A small pawl in a hand tool needs a spring that keeps it pressed on a chain and returns it after the thumb lets go. The spring sits round the pawl's pin, which may measure 5.35 mm, in a central slot 6.4 mm wide. From that pin's axis, a fixed pin up to 6.4 mm thick lies parallel, 11.7 mm away, and can be reached only through a 1.8 mm slit at mid-width. The pawl offers a flat face 4.3 mm from the axis, its normal turned 150° from the direction of the fixed pin. The torque should be at least 45 N·mm with the pawl seated and no more than 120 N·mm after it has lifted a further 23°. The space is oily, and 20,000 springs are needed a year.

Torque between two pieces on one axis suits a torsion coil, bent from 0.9 mm spring steel wire. A mean diameter of 6.8 mm leaves a 5.9 mm bore, clear of the largest pin even though lifting winds the coil tighter. About 4.4 turns at 1 mm pitch take up 5.3 mm of the slot.

The rate is 206,000 × 0.9⁴ / (64 × 6.8 × 4.4) = 71 N·mm per radian. Fitted 45° tight, the spring gives 55 N·mm, and 84 N·mm after the lift, when the wire sees about 1,170 MPa in bending. The program draws the spring as fitted, so its coil must be wound 45° short of the drawn angle: wound as drawn, it would give no torque with the pawl seated and only 28 N·mm after the lift. The coil fills most of the slot's width but the fixed pin is open only in the middle, so the long leg has a 50° jog that brings it to the slit. The short leg, 4.2 mm, lies under the pawl's flat face.

The part in CadQuery (millimetres):

```python
"""Pawl spring, drawn as fitted, about the axis of the pawl's pin; when free, its coil has 45° less turn."""

from math import asin, atan2, cos, degrees, radians, sin, tan
import cadquery as cq

PAWL_AT = cq.Vector(-2, 11.5)
JAW_PIN_D = 6
BRIDGE_WAY = 70
SPRING_D = 0.9
COIL_R = 3.4
COIL_PITCH = 1
COILS = 4
JOG, JOG_AT, JOG_R, JOG_L, LONG_LEG, SHORT_LEG, LEG_TILT = 50, 2.2, 1.8, 1.5, 12, 4.2, 9
LEG_WAY = degrees(atan2(PAWL_AT.y, PAWL_AT.x) + asin((COIL_R + (JAW_PIN_D + SPRING_D) / 2) / PAWL_AT.Length))
COIL_ANGLE = 360 * COILS + LEG_WAY - (BRIDGE_WAY - 90 + LEG_TILT)


def polar(length, angle):
    return cq.Vector(cos(radians(angle)), sin(radians(angle)), 0) * length


def spring_path():
    """From the leg that bears on the fixed pin (the jaw pin), over a jog and round the pawl's pin, to the leg under the pawl's flat face."""
    rise = COIL_PITCH * COIL_ANGLE / 360
    bottom = -JOG_L * tan(radians(JOG)) - SPRING_D / 4
    arc = cq.Wire.makeHelix(COIL_PITCH, rise / 10, COIL_R, lefthand=True)
    arcs = [
        arc.moved(
            cq.Location((0, 0, bottom + k * rise / 10), (0, 0, 1), LEG_WAY + 90 - k * COIL_ANGLE / 10)
        ).Edges()[0]
        for k in range(10)
    ]
    start, end = arcs[0].startPoint(), arcs[-1].endPoint()
    knee = start - arcs[0].tangentAt(0) * JOG_AT
    ankle = knee - polar(JOG_L, LEG_WAY) + cq.Vector(0, 0, JOG_L * tan(radians(JOG)))
    leg = cq.Wire.makePolygon([ankle - polar(LONG_LEG, LEG_WAY), ankle, knee, start]).fillet(JOG_R)
    short_leg = cq.Edge.makeLine(end, end + arcs[-1].tangentAt(1) * SHORT_LEG)
    return cq.Wire.assembleEdges([*leg.Edges(), *arcs, short_leg])


path = spring_path()
diameter = SPRING_D

result = (
    cq.Workplane(cq.Plane(origin=path.startPoint(), normal=path.tangentAt(0)))
    .circle(diameter / 2)
    .sweep(path, transition="transformed", clean=False)
)
```
